On top of a robot arm's plastic motor cover, users plug in their gripper's signals and air and press a button that releases the lift brake; this part carries those fittings, and 400 are needed a year. From the centre of the cover's 56 x 42 mm window, threaded M3 inserts stand at ±30.5 mm along the arm and ±22 mm across, on a flat 55 mm wide. It takes one 15-pin D-sub socket, mounted from the front with a 39.2 x 12.5 mm flange and posts 33.3 mm apart, two M12 air unions with 14 mm hexagons and one M12 push button with a 14 mm head, all held by nuts from behind, and it must withstand plugging by hand and come out with its leads attached.

Plugs are pushed and pulled here, so the panel is steel, 1.5 mm thick. It measures 68 x 52 mm, enough to cover the window and reach the four inserts, with 3 mm corner radii.

The 56 mm of window length has to hold three groups. The D-sub stands across the arm, 19 mm from the middle, in a D-shaped cut-out of 29 x 12 mm. The two air unions share the middle line, 21 mm apart, so that their 14 mm hexagons stand clear of each other. The button is alone on the other side, 19 mm out, away from the plugs. All the nuts behind stay inside the window, so panel and leads lift out together.

The holes for the M12 threads are 12.3 mm. The part is flat, so it is laser-cut; the small jack post holes are drilled. Tumbling rounds the edges, and zinc plating protects them.

The part in FreeCAD (millimetres):

```python
"""User panel."""

import math
import FreeCAD as App
import Part
from FreeCAD import Vector

CLEAR = {3: 3.4, 4: 4.5, 5: 5.5, 6: 6.6}


def both_sides(*points):
    return [(x, side * y) for x, y in points for side in (-1, 1)]


def corners(x, y):
    return both_sides((-x, y), (x, y))


USER_PANEL = (68, 52, 1.5)
USER_SCREWS = corners(30.5, 22)
DSUB = {"posts": 33.3, "post_hole": 3.2, "cutout": (29, 12), "lean": 10}  # IEC 60807 shell size A, mounted from the front
AIR_THREAD = 12
ARM_USER_AT, ARM_AIR_AT, BUTTON_AT, BUTTON_THREAD = (19, 0), both_sides((0, 10.5)), (-19, 0), 12  # on the user panel


def round_corners(solid, r):
    """Fillet the upright edges of a prism."""
    return solid.makeFillet(r, [e for e in solid.Edges if e.BoundBox.ZLength > 0.1])


def bore(points, d, depth):
    return [Part.makeCylinder(d / 2, depth, Vector(x, y, 0)) for x, y in points]


def dsub_posts(at, across=False):
    return [(at[0] + s * DSUB["posts"] / 2 * (not across), at[1] + s * DSUB["posts"] / 2 * across) for s in (-1, 1)]


def d_shape(long, wide, depth, r=2):
    """A prism with the outline of a D-sub's shell; long is measured over its rounded corners."""
    lean = math.radians(DSUB["lean"])
    x = long / 2 - r + r / math.tan(math.pi / 4 - lean / 2)
    points = [(-x + wide * math.tan(lean), -wide / 2), (x - wide * math.tan(lean), -wide / 2), (x, wide / 2), (-x, wide / 2)]
    outline = Part.makePolygon([Vector(px, py, 0) for px, py in points + points[:1]])
    return round_corners(Part.Face(outline).extrude(Vector(0, 0, depth)), r)


length, width, thickness = USER_PANEL
panel = round_corners(Part.makeBox(length, width, thickness, Vector(-length / 2, -width / 2, 0)), 3)

cuts = []
for points, d in (
    (USER_SCREWS, CLEAR[3]),
    (ARM_AIR_AT, AIR_THREAD + 0.3),
    ([BUTTON_AT], BUTTON_THREAD + 0.3),
    (dsub_posts(ARM_USER_AT, True), DSUB["post_hole"]),
):
    cuts += bore(points, d, thickness)

cutout = d_shape(*DSUB["cutout"], thickness)
cutout.rotate(Vector(0, 0, 0), Vector(0, 0, 1), 90)
cutout.translate(Vector(*ARM_USER_AT, 0))
cuts.append(cutout)

result = panel.cut(cuts)
Part.show(result)
```
